A robot's wrist swings in a fork. One side is driven; on the other we need a fixed journal that carries the wrist's bearing and lets two cables through the middle.

Distances are along the swing axis from the fork's centre. The ball bearing, 50 × 65 × 7 mm, lies from 29.5 to 36.5 mm. A 50 mm lip seal follows, to 42.5 mm. The fork's inner face is at 44 mm and its outer seat at 60 mm, with a 66 mm hole between them and six M3 threads, right through, on a 77 mm circle. The hole's outer mouth is widened to 71 mm, 1.2 mm deep, for an O-ring of 1.5 mm cord. Cables coil over the outside from 68 mm on. Leave them a 40 mm way through.

The driven side already fixes the axis, so this side must not force it. The worst load is 1,670 N across the journal, when the wrist is driven against its stop. Coolant spray outside; 300 a year.

Bearing and seal both run on this piece, so it is turned in C45, ground on the journal and nickel-plated against coolant.

The journal is 49.98 mm, a sliding fit in the bearing, and runs from 28.5 to 44 mm. Its end is pushed through the seal first, from the seal's back, and a 0.3 mm chamfer, as on the other outer edges, could cut the lip. This edge therefore has a smooth 1 mm radius, which ends where the bearing starts. The way through is 42 mm with well-broken edges for the cables, which leaves a 4 mm wall. The load bends the tube where it meets the thicker body: 1,670 N × 11 mm / 6,160 mm³ = 3 MPa.

The body in the fork's hole is 65.7 mm, 0.3 mm smaller than the hole. The shaft thus centres itself in the bearing before its screws are tightened, and doesn't strain the driven side. Six M3 screws at about 2 kN hold 1.8 kN by friction. Should it slip, the hole catches it after 0.15 mm.

The 84 mm flange is 4 mm thick, so the 3 mm high screw heads end at 67 mm, below the cables. It squeezes the O-ring from 1.5 to 1.2 mm, which stops coolant that creeps in round the body. The screws are set in sealing thread locker, as their threads are open to the spray.

The part in build123d (millimetres):

```python
"""J5 stub shaft."""

import math
from collections import namedtuple
from build123d import *

LEAD_IN = 0.5
SHAFT_PLAY = 0.02
JOINT_GAP = 1
PITCH = {3: 0.5, 4: 0.7, 5: 0.8, 6: 1, 8: 1.25, 10: 1.5, 12: 1}
CLEARANCE = {3: 3.4, 4: 4.5, 5: 5.5, 6: 6.6, 8: 9, 10: 11}


def polar(radius, angle, about=(0, 0)):
    return about[0] + radius * math.cos(math.radians(angle)), about[1] + radius * math.sin(math.radians(angle))


def circle_of(count, d, first=0):
    return [polar(d / 2, first + 360 * k / count) for k in range(count)]


Support = namedtuple("Support", "hub bore outside width seal pilot seat flange thick circle screw way pin pin_length pin_radius pin_angle groove depth swing crush")
SUPPORT2 = Support(57, 70, 90, 10, 8, 72, 67, 96, 5, 85, 5, 58, 20, 45, 73, 235, 22, 13, (-100, 100), (12, 24))
SUPPORT3 = Support(61, 60, 78, 10, 8, 62, 70, 84, 4, 74, 4, 50, 16, 40, 61, 180, 18, 11, (-60, 120), (7, 16))
SUPPORT5 = Support(43, 50, 65, 7, 6, 66, 60, 84, 4, 77, 3, 42, 10, 24, 42, 180, 12, 9, (-115, 115), None)
STUB_SCREWS = 6
STUB_FLOAT = 0.3  # a stub shaft centres itself in its bearing; its screws go in once the driven side is bolted
STUB_NOSE = 1  # radius on the journal's end, which is pushed through the lip seal and mustn't cut it
BREATHER_ANGLE = -44
SLANT_ANGLE = 40
SIDES = {
    "+X": ((0, 1, 0), (0, 0, 1), (1, 0, 0)), "-X": ((0, 1, 0), (0, 0, 1), (-1, 0, 0)),
    "+Y": ((1, 0, 0), (0, 0, 1), (0, 1, 0)), "-Y": ((1, 0, 0), (0, 0, 1), (0, -1, 0)),
    "+Z": ((1, 0, 0), (0, 1, 0), (0, 0, 1)), "-Z": ((1, 0, 0), (0, 1, 0), (0, 0, -1)),
    "slant": tuple(tuple(Vector(v).rotate(Axis.Y, -SLANT_ANGLE)) for v in ((1, 0, 0), (0, 1, 0), (0, 0, 1))),
    "breather": ((*polar(1, BREATHER_ANGLE + 90), 0), (0, 0, 1), (*polar(1, BREATHER_ANGLE), 0)),
}
CENTRE = [(0, 0)]
Cut = namedtuple("Cut", "name kind side top bottom size spots inside", defaults=(CENTRE, 0))


def plane(side, out=0):
    u, v, way = map(Vector, SIDES[side])
    return Plane(way * out, u, u.cross(v))


def on(side, out=0, at=(0, 0), turn=0):
    """A place on a side, with z pointing out of it."""
    u, v, way = map(Vector, SIDES[side])
    return Plane(u * at[0] + v * at[1] + way * out, u, way).location * Rot(0, 0, turn)


def tangents(chain, grow=0):
    """For each circle of a chain (anticlockwise; hollow ones have a negative radius): where its arc starts, its middle, its end, its radius."""
    ways = [math.degrees(math.atan2(b[1] - a[1], b[0] - a[0]) - math.acos((a[2] - b[2]) / math.dist(a[:2], b[:2]))) for a, b in zip(chain, [*chain[1:], chain[0]])]
    arcs = []
    for k, (u, v, radius) in enumerate(chain):
        sweep = (ways[k] - ways[k - 1]) % 360 - (360 if radius < 0 else 0)
        arcs.append((*(polar(radius + grow, ways[k - 1] + sweep * f, (u, v)) for f in (0, 0.5, 1)), radius + grow))
    return arcs


def contour(chain, grow=0):
    arcs = tangents(chain, grow)
    with BuildSketch() as sketch:
        with BuildLine():
            for k, (start, middle, end, _) in enumerate(arcs):
                Line(arcs[k - 1][2], start)
                ThreePointArc(start, middle, end)
        make_face()
    return sketch.face()


def polygon(points, radius=0, sharp=()):
    with BuildSketch() as sketch:
        with BuildLine():
            Polyline(*points, close=True)
        make_face()
        if radius:
            fillet([v for v in sketch.vertices() if all(math.dist((v.X, v.Y), points[k]) > 0.01 for k in sharp)], radius)
    return sketch.face()


def prism(face, side, low, high):
    return Solid.extrude(plane(side, low) * face, Vector(SIDES[side][2]) * (high - low))


def section(points):
    """Half the section of a round piece: (radius, z)."""
    return Plane.XZ * polygon(points)


def cutter(cut):
    """The solids that a machined feature takes away."""
    r, deep = cut.size / 2, cut.top - cut.bottom
    if cut.kind in ("face", "slot", "arc", "recess"):
        with BuildSketch() as sketch:
            if cut.kind == "face":
                (u0, v0), (u1, v1) = cut.spots
                with Locations(((u0 + u1) / 2, (v0 + v1) / 2)):
                    RectangleRounded(u1 - u0, v1 - v0, r)
            elif cut.kind == "slot":
                add([contour([(*a, r), (*b, r)]) for a, b in cut.spots])
            elif cut.kind == "arc":
                SlotArc(Edge.make_three_point_arc(*cut.spots), cut.size)
            else:
                add(contour(cut.spots))
        return [prism(face, cut.side, cut.bottom, cut.top) for face in sketch.faces()]
    if cut.kind == "tap":
        core, drilled = r - PITCH[cut.size] / 2, deep + 2 * PITCH[cut.size]
        half = [(0, 0), (r, 0), (r, -deep), (core, -deep), (core, -drilled), (0, -drilled - 0.6 * core)]
    elif cut.kind == "ream":
        half = [(0, 0), (r, 0), (r, -deep), (r - 0.1, -deep), (r - 0.1, -deep - 1), (0, -deep - 1 - 0.6 * (r - 0.1))]
    elif cut.kind == "seat":
        half = [(0, 0), (r + LEAD_IN, 0), (r, -LEAD_IN), (r, -deep), (0, -deep)]
    else:
        boss = cut.inside / 2 if cut.kind == "round" else 0
        half = [(boss, 0), (r, 0), (r, -deep), (boss, -deep)]
    hole = Solid.revolve(section(half), 360, Axis.Z)
    return [on(cut.side, cut.top, at) * hole for at in cut.spots]


def machine(cuts):
    """Takes the machined features out of the part that is being built."""
    for cut in cuts:
        add(cutter(cut), mode=Mode.SUBTRACT, clean=False)


def bearing_floor(s):
    return s.hub - s.seal - s.width - LEAD_IN


Round = namedtuple("Round", "outer inner cuts", defaults=((), ()))


def stairs(z, *steps, inside=False, edge=0.4):
    """A contour of steps (diameter, up to z), with a lead-in on each edge that stands out."""
    out, points = -1 if inside else 1, []
    for k, (d, end) in enumerate(steps):
        before, after = (not 0 <= i < len(steps) or (d - steps[i][0]) * out > 2 * edge for i in (k - 1, k + 1))
        points += [(d / 2 - out * edge, z), (d / 2, z + edge)] if before else [(d / 2, z)]
        points += [(d / 2, end - edge), (d / 2 - out * edge, end)] if after else [(d / 2, end)]
        z = end
    return points


def half_section(piece):
    return section([*piece.outer, *(piece.inner[::-1] or [(0, piece.outer[-1][1]), (0, piece.outer[0][1])])])


def stub_shaft(s):  # carries the support bearing and passes the harness
    foot, top = bearing_floor(s) - STUB_NOSE, s.seat + s.thick
    outer = stairs(foot, (s.bore - SHAFT_PLAY, s.hub + JOINT_GAP), (s.pilot - STUB_FLOAT, s.seat), (s.flange, top), edge=0.3)
    return Round([(outer[1][0], foot), *outer[2:]],  # the journal's end stays sharp here, and is rounded below
                 stairs(foot, (s.way, top), inside=True, edge=1.5),
                 [Cut("screws", "drill", "+Z", top, s.seat - 0.5, CLEARANCE[s.screw], circle_of(STUB_SCREWS, s.circle, 30))])


J2_STUB, J3_STUB, J5_STUB = map(stub_shaft, (SUPPORT2, SUPPORT3, SUPPORT5))
piece = J5_STUB

with BuildPart() as part:
    revolve(half_section(piece), Axis.Z)
    fillet(part.faces().sort_by(Axis.Z)[0].outer_wire().edges(), STUB_NOSE)
    machine(piece.cuts)

result = part.part
```
